Two busbar rails meet end to end, and eight pairs of pins face each other across the joint. Each pair needs a loose metal bridge that the pins plug into from both sides. Distances are from the middle of the joint, along the pins' axis.
- Pins: 4 mm across, tapering to 3 mm over the last 4 mm; tips at 25.5 mm on both sides
- Chamber: insulating, 7.9 × 7 mm at the middle and slightly wider toward its ends, closed at 38.2 mm; the bridge is loaded from one end
- At 33.4 mm on each side a steel clip, 4 mm wide, presses the bridge onto the pin with about 15 N from above and below. Its legs are 4.8 mm apart when free, and its back passes 3.4 mm beside the axis
- The full pin diameter must wipe at least 6 mm
- 40 A continuous; 0.94 kA for 1 s, with a peak of 9.6 kA
- Yearly need: 80,000

At 80,000 a year this is work for a progressive die. The strip is 0.8 mm CuCr1Zr, which conducts about 80% as well as copper and keeps its temper when warm. It is tinned.

Two jaws run the whole length, above and below the pins, so the current never has to cross a joint within the part. Each is 6 mm wide, which makes 2 × 6 × 0.8 = 9.6 mm². That is 4.2 A/mm² at 40 A. The fault gives 98 A/mm², and in one second about 98² × 0.022 / 3.45 = 61 K.

A web 24 mm long joins the jaws at one side and leaves them about 21 mm to flex between web and clip at each end. The jaws stand 3.6 mm apart at their lands, so a pin moves each by 0.2 mm. The clips supply most of the force. At the 9.6 kA peak each jaw carries 4.8 kA, and a touching spot of about 0.07 mm radius pushes it off the pin with about 10⁻⁷ × 4800² × ln(3 / 0.07) = 9 N. The clip's 15 N keeps it shut. The peak can still melt the tin at that spot, so a short-circuit test must show that the pins pull out afterwards.

Each land is 4.6 mm long, between a dip and a flare that hold the 4 mm clip in place. The flare also guides the pin in. The part is 7.7 mm wide over the web; the narrower jaws leave room for the clip's back.

The part in build123d (millimetres):

```python
"""Contact."""

from math import radians, sin, tan
from build123d import *

CONTACT_T, CONTACT_R, CONTACT_W, CONTACT_GAP, WEB_L = 0.8, 0.8, 7.7, 4.8, 24
JAW_W, JAW_GAP, JAW_L, JAW_DIP, JAW_LAND, JAW_FLARE, JAW_LIP = 6, 3.6, 28.5, 15, 4.6, 25, 1.6


def setback(turn, radius, thickness):
    """How much a bend shortens the middle line of a strip on each side of its corner."""
    return (radius + thickness / 2) * tan(radians(turn / 2))


def middle_line(start, heading, course, thickness=0):
    """A course lists, in turn: a straight run, a turn to the left, and that turn's inside radius."""
    with BuildLine(mode=Mode.PRIVATE) as line:
        for run, turn, radius in course:
            if run:
                start = PolarLine(start, run, heading) @ 1
            if turn:
                start = JernArc(start, Vector(1, 0).rotate(Axis.Z, heading), radius + thickness / 2, turn) @ 1
            heading += turn
    return line.wire()


def strip(start, heading, thickness, course):
    """The section of a bent strip."""
    with BuildSketch(mode=Mode.PRIVATE) as section:
        trace(middle_line(start, heading, course, thickness), thickness)
    return section.sketch


def jaw_course():
    """From the contact's middle to one lip: the jaw dips to a land that grips the pin and seats the clip."""
    dip = (CONTACT_GAP - JAW_GAP) / 2 / sin(radians(JAW_DIP)) - 2 * setback(JAW_DIP, CONTACT_R, CONTACT_T)
    return [(JAW_L, -JAW_DIP, CONTACT_R), (dip, JAW_DIP, CONTACT_R), (JAW_LAND, JAW_FLARE, CONTACT_R), (JAW_LIP, 0, 0)]


with BuildPart() as contact:
    with BuildSketch(Plane.XZ.offset(CONTACT_W / 2)):
        add(strip((0, (CONTACT_GAP + CONTACT_T) / 2), 0, CONTACT_T, jaw_course()))
    extrude(amount=-JAW_W)
    with BuildSketch(Plane.YZ):
        web = [(CONTACT_GAP / 2 - CONTACT_R, 90, CONTACT_R), (CONTACT_T, 0, 0)]
        add(strip(((CONTACT_W - CONTACT_T) / 2, 0), 90, CONTACT_T, web))
    extrude(amount=WEB_L / 2)
    mirror(about=Plane.YZ)
    mirror(about=Plane.XY)

result = contact.part
```
